Each end of a ceiling bridge is a 20 mm steel plate on edge. We want its middle stretch closed from below. Datum: the plate's outer face (x, positive toward the bridge's middle), the midpoint between the bridge's two cross beams (y; the plate's own middle lies 64 off it) and the plate's underside (z).

The outer face has M5 threads at y = -340, 0 and 340, z = 64. A rail hangs beside it, 15 away, with its underside at z = 80; a driver must get in below that. Other covers begin at 425 each side of the middle.

A carriage comes up to x = 50 with its two upright walls. They occupy 395 to 415 on each side and reach down past the plate's underside. At x = 50 they touch two rubber buffers, 25 in diameter and 30 long, on the plate's inner face; these yield, and the drive pushes with 2200 N. Roller shanks with their nuts stand 14 in from the walls, to 381, at z = 22 to 64. The rest of the carriage there passes below z = -21, and comes up to x = 38. Between the walls, the cover may reach to x = 120.

The cover carries only itself. It is in view, indoors. Two to a bridge: 300 a year.

A bent channel does it: 1.5 mm DC01 sheet, cut by laser, folded twice and powder-coated. Its outer flange, 100 high, lies on the plate's outer face. Three 6 mm holes at z = 64 put the screws 16 below the rail, where a driver gets in.

The floor passes 3.5 under the plate and 16 above the carriage at -21. It is 847 long and leaves 1.5 to the covers next to it.

The carriage's walls decide the outline. Up to 375 each side of the middle, the floor is 100 wide and ends in a second flange, 80 high, that stiffens the free edge. Beyond 375 that flange ends and the floor is cut back to x = 20, level with the plate's inner face. If it ended at x = 46.5, the walls, when they come up to x = 50, would stay 3.5 clear. That is too little once the buffers yield: at about 50 N/mm each, 350 N press the pair in by 3.5, and the drive has 2200 N. At x = 20 the walls never reach the floor's ends, since the squeezed rubber still lies between them and the plate. The notch's inner corners have a radius of 3. The rims are deburred, as a fitter holds the sheet by them overhead.

CAD program (OpenSCAD, mm):

```openscad
// End bridge cover. Its origin lies 1.5 outside the plate's outer face and 5 below the plate's underside: x here is the brief's x + 1.5, and z the brief's z + 5.

$fn = 96;
eps = 0.01;

SHEET = 1.5;
BRIDGE_INNER = 425;
END_COVER_W = 100;

COVER_SCREW_Z = 69;
COVER_END_H = 100;
COVER_ROWS_END = [-340, 0, 340];

half = BRIDGE_INNER - 1.5;
short = 375;

// A flange bent up along y, its outer face on x = 0, with a foot that laps into the floor.
module flange(length, t, radius, height) {
    outer = radius + t;
    lap = 1;
    step = 360 / $fn;
    rotate([90, 0, 0])
        linear_extrude(length, center = true)
            polygon([
                [outer + lap, 0],
                for (a = [0 : step : 90]) [outer - outer * sin(a), outer - outer * cos(a)],
                [0, height],
                [t, height],
                for (a = [90 : -step : 0]) [outer - radius * sin(a), outer - radius * cos(a)],
                [outer + lap, t]
            ]);
}

module floor_outline() {
    // rounds the two inner corners
    offset(r = -3) offset(delta = 3) {
        translate([2 * SHEET, -half]) square([21.5 - 2 * SHEET, 2 * half]);
        translate([2 * SHEET, -short]) square([END_COVER_W - 4 * SHEET, 2 * short]);
    }
}

module end_bridge_cover() {
    difference() {
        union() {
            // beyond short the floor ends level with the plate's inner face, as the buffers yield to the carriage's walls
            linear_extrude(SHEET) floor_outline();
            flange(2 * half, SHEET, SHEET, COVER_END_H);
            translate([END_COVER_W, 0, 0])
                mirror([1, 0, 0])
                    flange(2 * short, SHEET, SHEET, 80);
        }
        for (y = COVER_ROWS_END)
            translate([-eps, y, COVER_SCREW_Z])
                rotate([0, 90, 0])
                    cylinder(d = 6, h = SHEET + 2 * eps);
    }
}

end_bridge_cover();
```
